We need 40 plain bearings a year for the steel rollers that carry oiled blanks of about 5 kg into a draw die, at ten a minute. The roller's bore is 16 mm in diameter and 23 mm long, starts at the flat face of a steel upright, and opens at its far end into a recess 24 mm wide and 12 mm deep. An M10 screw with a 16 mm head runs along the axis, through a 10.5 mm hole in the upright, into a lock nut behind it; it is tightened to 12 N·m, and the roller must still turn freely, stay on, and run with only an occasional drop of oil.

The screw has to be tight while the roller stays free, so the bush is clamped and the roller turns around it. Its body is 23.3 mm long, 0.3 mm more than the roller's bore, and the screw therefore squeezes the bush and never the roller. An outside diameter of 15.94 mm gives 0.06 mm of running play.

A head 22 mm across and 3 mm thick keeps the roller on, with 1 mm of room all round in the recess. The 10.5 mm bore clears the M10 screw's shank, but a sharp mouth would not clear the fillet under the screw's head, which may be 11.2 mm across. A 0.5 mm chamfer therefore opens the mouth to 11.5 mm, so that the screw's head sits flat; this leaves it about 80 mm² to press on, or 75 MPa at the 6,000 N worked out below.

CuSn12 bronze runs against steel with little oil, and the flanged shape is turned from bar in one piece. Its strength limits the screw: 12 N·m pulls about 12 / (0.2 x 0.010) = 6,000 N, or 61 MPa on the 98 mm² of the end that meets the upright. Even the 50 N·m usual for an M10 screw of class 8.8 would give about 255 MPa there and 310 MPa under the screw's head, and crush the bronze. The lock nut holds without that tension.

The part in build123d (millimetres):

```python
"""Roller bush."""

from build123d import *

WHEEL_W = 28
HUB_L = 7
WHEEL_SINK = 12
WHEEL_BORE = 16
BUSH_HEAD = 22
BUSH_HEAD_T = 3
BUSH_BORE = 10.5
BORE_CHAMFER = 0.5  # clears the fillet under the screw's head
END_PLAY = 0.3
BUSH_D, BUSH_L = WHEEL_BORE - 0.06, WHEEL_W + HUB_L - WHEEL_SINK + END_PLAY


def turned(profile):
    """A round piece from its half section, (radius, z)."""
    with BuildPart() as piece:
        with BuildSketch(Plane.XZ):
            Polygon(*profile, align=None)
        revolve(axis=Axis.Z)
    return piece.part


def step(d, z0, z1, c0=0, c1=0):
    """One diameter of a half section, with a chamfer at either end."""
    points = [(d / 2 - c0, z0), (d / 2, z0 + c0), (d / 2, z1 - c1), (d / 2 - c1, z1)]
    return list(dict.fromkeys(points))


BUSH = step(BUSH_D, 0, BUSH_L, 0.3) + step(BUSH_HEAD, BUSH_L, BUSH_L + BUSH_HEAD_T, 0, 0.3)
outside = BUSH
hole = BUSH_BORE

result = turned([(hole / 2, outside[0][1]), *outside, (hole / 2 + BORE_CHAMFER, outside[-1][1]), (hole / 2, outside[-1][1] - BORE_CHAMFER)])
```
